- A sheet-metal cover, 504 mm wide, is pressed on a sponge seal but has no screws along its top edge. This part keeps that edge from bowing outward.
- Datum: the cover's back face, the middle of its width, and heights from the unit's underside.
- The cover's nearest screws are at x ±243, height 280. The top edge is at 329.5.
- The sponge pushes the cover outward along the top with about 0.5 N per mm. It is squeezed by 5.2 mm.
- Room on the cover: the sponge leaves x ±230.5 free, up to height 308. Behind it, an insulated pipe passes 14.4 mm away.
- An earth tab with an 8 mm round foot needs a flat seat at x 200.
- Damp outdoor air. One per unit, so 2,000 a year.

The edge has to be held from the two screws at height 280, 486 mm apart, so I put a bar across the cover almost in line with them. A top-hat section is stiff for its weight and offers two feet for spot welds. It is 1.2 mm galvanised steel, laser cut, bent, and powder coated with the cover.

It is 11 mm high, which leaves 3.4 mm to the pipe. With a 20 mm crown and 12 mm feet it has about 1350 mm⁴, its rounded bends allowed for. Taken alone over 486 mm, it bows by 5 x 0.5 x 486⁴ / (384 x 210,000 x 1350) = 1.3 mm. The cover's edge, 45 mm above the bar, will give somewhat more, so the squeeze left in the middle is to be measured.

The length of 460 mm fits between the sponge's upright strips with 0.5 mm at each end. The whole section is 44 mm wide, so it also fits below the top strip. The flat crown seats the earth tab's 8 mm foot.

The part in build123d (millimetres):

```python
"""Cover stiffener. It keeps the lower cover's top edge, which has no screws, pressed into the gasket.

Drawn lying on its feet: x runs along the bar from its middle, y across it, and z = 0 is the cover's back face.
On the cover, its middle line (y = 0) lies at height 284.
"""

from build123d import *

SHEET = 1.2  # every bend has an inside radius of one thickness
STIFFENER_L = 460
STIFFENER_CROWN = 20
STIFFENER_H = 11
STIFFENER_FOOT = 12


def strip(plane, points, t=SHEET, radius=None):
    """The section of a strip that is bent along the points of its middle line."""
    points = [Vector(p) for p in points]
    normals = [(b - a).normalized().rotate(Axis.Z, 90) for a, b in zip(points, points[1:])]
    mitres = [normals[0], *((a + b) / (1 + a.dot(b)) for a, b in zip(normals, normals[1:])), normals[-1]]
    sides = {s: [p + m * (s * t / 2) for p, m in zip(points, mitres)] for s in (1, -1)}
    with BuildSketch(plane) as section:
        with BuildLine():
            for s, side in sides.items():
                FilletPolyline(*side, radius=[(radius or t) + t * (s * a.cross(b).Z < 0) for a, b in zip(normals, normals[1:])])
            for end in (0, -1):
                Line(sides[1][end], sides[-1][end])
        make_face()
    return section.sketch


def hat(plane, crown, height, foot, t=SHEET):
    """A top-hat section that stands on the plane's x axis; outside sizes."""
    half = [(crown / 2 - t / 2, height - t / 2), (crown / 2 - t / 2, t / 2), (crown / 2 + foot, t / 2)]
    return strip(plane, [(-x, y) for x, y in reversed(half)] + half, t)


with BuildPart() as part:
    extrude(hat(Plane.YZ, STIFFENER_CROWN, STIFFENER_H, STIFFENER_FOOT), amount=STIFFENER_L / 2, both=True)

result = part.part
```
